People looking along a pipe from either side must see whether its valve is shut and roughly how far open. Design the indicator's moving part, which turns 90° with the actuator's shaft, anticlockwise seen from above as the valve opens.

Heights are from the shaft's top end. The shaft is 9.97 mm in diameter, with a flat 3.5 mm from its axis and an M3 thread in its end. With the valve shut, the flat faces across the pipe.

Two fixed windows, 27 mm wide from -17 to +4.5 mm, face along the pipe, one each way. A pointer rises from each lower edge to -13 mm. Shut must fill their width with red; open must clear most of it.

A fixed dome leaves radius 21.2 mm, up to 5.7 mm. The cover's top lies at -21.5 mm; its 43 mm hole lifts off over your part. Only vibration loads it. Make 3,000 a year.

It is moulded in red ABS right through, so no paint can flake.

- **Vanes.** Two vanes, each 100° wide, face along the pipe when the valve is shut. At 20 mm radius each spans 2 × 20 × sin 50° = 30.6 mm, more than the 27 mm window. The 80° gaps between them face the windows when it is open.
- **Scale.** An 8 mm band joins the vanes at the foot, behind the pointers. Grooves 0.4 mm deep mark every 22.5°, five on each side for the quarter turn.
- **Diameter.** The foot is 40.8 mm across, so the cover's hole passes with 1.1 mm all round.
- **Fixing.** A D-shaped socket 3 mm deep slips over the shaft and can go on only one way round. One M3 screw through the 2 mm top holds it.
- **Moulding.** The inside slopes at 3° where the mould's halves shut against each other, so the wall grows from 1.6 to 2.3 mm.

CAD program (OpenSCAD, mm):

```openscad
// Indicator drum. From the end of the centre shaft; its two vanes fill the windows when the valve is shut, and its scale passes their pointers.

$fn = 192;
eps = 0.01;

SHUT_OFF = tan(3);  // slope of the faces along which a mould's halves shut on each other

HOOD_R = 25.5;
DRUM_R = [20, 20.4];  // at the top and the foot
DRUM_H = 20;
DRUM_T = 2;
DRUM_WALL = 1.6;
DRUM_BAND = 8;
DRUM_IN_R = [DRUM_R[1] - DRUM_WALL - DRUM_H * SHUT_OFF, DRUM_R[1] - DRUM_WALL];  // at the top and the foot
TICK_STEP = 22.5;
TICK_W = 0.6;
TICK_DEPTH = 0.4;
SHAFT_D = 9.97;
SHAFT_FLAT = 3.5;

top = DRUM_R[0];
foot = DRUM_R[1];
slope = (foot - top) / (DRUM_H + DRUM_T);  // of the drum's outer face
rim_r = 1.5;

function polar(r, angle, centre = [0, 0]) = centre + r * [cos(angle), sin(angle)];

// Extrudes a convex outline upwards; its walls lean in by the taper.
module prism(h, taper = 0) {
    hull() {
        linear_extrude(eps) children();
        translate([0, 0, h - eps])
            linear_extrude(eps) offset(delta = -h * tan(taper)) children();
    }
}

module d_hole(d, flat) {
    difference() {
        circle(d = d);
        translate([flat, -d]) square(2 * d);
    }
}

module shell() {
    lean = atan(slope);
    rim = [top + rim_r * slope - rim_r / cos(lean), DRUM_T - rim_r];
    steps = 24;
    rotate_extrude()
        polygon(concat(
            [[1.7, DRUM_T]],
            [for (i = [0:steps]) polar(rim_r, 90 - (90 - lean) * i / steps, rim)],
            [[foot, -DRUM_H], [DRUM_IN_R[1], -DRUM_H], [DRUM_IN_R[0], 0], [1.7, 0]]
        ));
}

module windows() {
    for (a = [0, 180])
        translate([0, 0, DRUM_BAND - DRUM_H])
            prism(DRUM_H, -1)
                polygon([polar(12, a + 40), polar(12, a - 40), polar(40, a - 40), polar(40, a + 40)]);
}

module ticks() {
    difference() {
        for (k = [0:4])
            rotate([0, 0, k * TICK_STEP])
                translate([0, 0, -DRUM_H - eps])
                    prism(DRUM_H + DRUM_T + eps, -0.6)
                        square([2 * HOOD_R, TICK_W], center = true);
        translate([0, 0, -DRUM_H - 1])
            cylinder(
                h = DRUM_H + DRUM_T + 2,
                r1 = foot - TICK_DEPTH + slope,
                r2 = top - TICK_DEPTH - slope
            );
    }
}

module hub() {
    difference() {
        rotate_extrude()
            polygon([[3, eps], [7, eps], [7, 0], [6.9, -3], [3, -3]]);
        translate([0, 0, -4])
            linear_extrude(5) d_hole(SHAFT_D + 0.15, SHAFT_FLAT + 0.08);
    }
}

union() {
    difference() {
        shell();
        windows();
        ticks();
    }
    hub();
}
```
